This wheel pulls the track of a small carrier. It sits on a 30 mm hub whose end face is the datum, with four M4 threads on a 19 mm circle. The track's middle plane lies 1 mm inboard of that face. The hub's bearing begins 2.5 mm inboard; its inner ring, 34 mm outside, must be kept from moving outward. Round it stands a fixed housing, 48 mm in diameter from 1 mm inboard and 58 mm from 7 mm inboard; the side frame follows at 15 mm. Track pitch is 28 mm; the links' own knuckles, 12 mm round, turn on pins that must run at 54.1 mm radius. Guide horns are 15.2 mm apart, and between them the links are hollowed 3 mm beyond the pin line. The drive gives up to 4.3 N m, or 80 N in the track, in both directions. We need four a year, for damp grass with grit.

The track's plane lies almost on the hub's end, so a flat disc would run into the housing. I dish the wheel instead: a 61 mm recess, 8 mm deep, clears the 58 mm flange by 1.5 mm all round and leaves a 6 mm web on the hub.

Torque passes through four screws on 9.5 mm radius, 4.3 N m / (4 x 9.5 mm) = 113 N each. If they bore on the web alone, 113 / (4 x 6) gives 4.7 MPa. PETG is enough, printed on the outer face with the teeth as solid wall.

Twelve seats of 6.8 mm radius take the knuckles. The teeth reach 109 mm diameter, 0.4 mm past the pins, with tips rounded to 1.5 mm. A knuckle is therefore pushed mostly along the track, and the track's own pull keeps it seated; the hollow in the links makes room. A 2.3 mm collar centres the wheel on the hub and ends 0.2 mm before the bearing's inner ring.

The model, in FreeCAD:

```python
"""Sprocket. Dished, so that the track runs over the hub's outer bearing; a collar centres it on the hub and shuts the inner rings in.
z runs inward from the wheel's outer face; the hub's end face lies at z = 6."""

import math
import FreeCAD as App
import Part
from FreeCAD import Vector

PITCH = 28
TEETH = 12
WHEEL_T = 14
WHEEL_GAP = 7
SPROCKET_D = 109  # its teeth reach just past the pins
PITCH_R = PITCH / 2 / math.sin(math.pi / TEETH)
SEAT_R, SEAT_LIFT, TOOTH_R = 6.8, 0.4, 1.5
BOLT_CIRCLE = 19
END_PLAY = 0.2
SLIM_BEARING = (30, 42, 7, 34, 33.5)  # 6806-2RS
LEAD_IN = 0.5
SLIP = 0.2
HOUSING_L = 14
HOUSING_LIP = 1.5
DISH_D, DISH = 61, 8  # the sprocket is dished over the housing
HUB_DEPTH, RACE_DEPTH = -WHEEL_GAP - DISH, HOUSING_LIP - HOUSING_L  # where the hub and its pair of bearings begin, counted inward from the side frame's outer face
CLEAR = {3: 3.4, 4: 4.5, 5: 5.5}
UP = Vector(0, 0, 1)


def seat(d, deep, top):
    """A bore with a lead-in, down from the height top."""
    bore = Part.makeCylinder(d / 2, deep, Vector(0, 0, top - deep))
    lead_in = Part.makeCone(d / 2 - LEAD_IN, d / 2 + LEAD_IN, 2 * LEAD_IN, Vector(0, 0, top - 2 * LEAD_IN))
    return bore.fuse(lead_in)


def polar(r, angle):
    return Vector(r * math.cos(angle), r * math.sin(angle), 0)


def wheel_disc(d):
    # one roller seat on +x, its two rounded corners and the tooth tip after it
    r, seat_at = d / 2, PITCH_R + SEAT_LIFT
    corner_r = r - TOOTH_R
    a = math.acos((seat_at**2 + corner_r**2 - (SEAT_R + TOOTH_R)**2) / (2 * seat_at * corner_r))
    centre, seat_centre = polar(corner_r, a), Vector(seat_at, 0, 0)
    tip = polar(r, a)
    root = seat_centre + (centre - seat_centre) * (SEAT_R / (SEAT_R + TOOTH_R))
    middle = centre + ((tip - centre) + (root - centre)).normalize() * TOOTH_R
    low_tip, low_middle, low_root = [Vector(p.x, -p.y, 0) for p in (tip, middle, root)]
    step = 2 * math.pi / TEETH
    tooth = [
        Part.Arc(low_tip, low_middle, low_root).toShape(),
        Part.Arc(low_root, Vector(seat_at - SEAT_R, 0, 0), root).toShape(),
        Part.Arc(root, middle, tip).toShape(),
        Part.Arc(tip, polar(r, step / 2), polar(r, step - a)).toShape(),
    ]
    edges = [e.rotated(Vector(), UP, i * 360 / TEETH) for i in range(TEETH) for e in tooth]
    disc = Part.Face(Part.Wire(edges)).extrude(UP * WHEEL_T)
    bolts = [
        Part.makeCylinder(CLEAR[4] / 2, WHEEL_T + 2, polar(BOLT_CIRCLE / 2, math.radians(45 + 90 * i)) - UP)
        for i in range(4)
    ]
    return disc.cut(bolts)


disc, collar = wheel_disc(SPROCKET_D), RACE_DEPTH - HUB_DEPTH - END_PLAY
sprocket = disc.cut(seat(DISH_D, DISH, WHEEL_T))
floor = WHEEL_T - DISH
ring = Part.makeCylinder(SLIM_BEARING[4] / 2, collar, Vector(0, 0, floor))
ring = ring.cut(seat(SLIM_BEARING[0] + SLIP, collar, floor + collar))

result = sprocket.fuse(ring).removeSplitter()
Part.show(result)
```
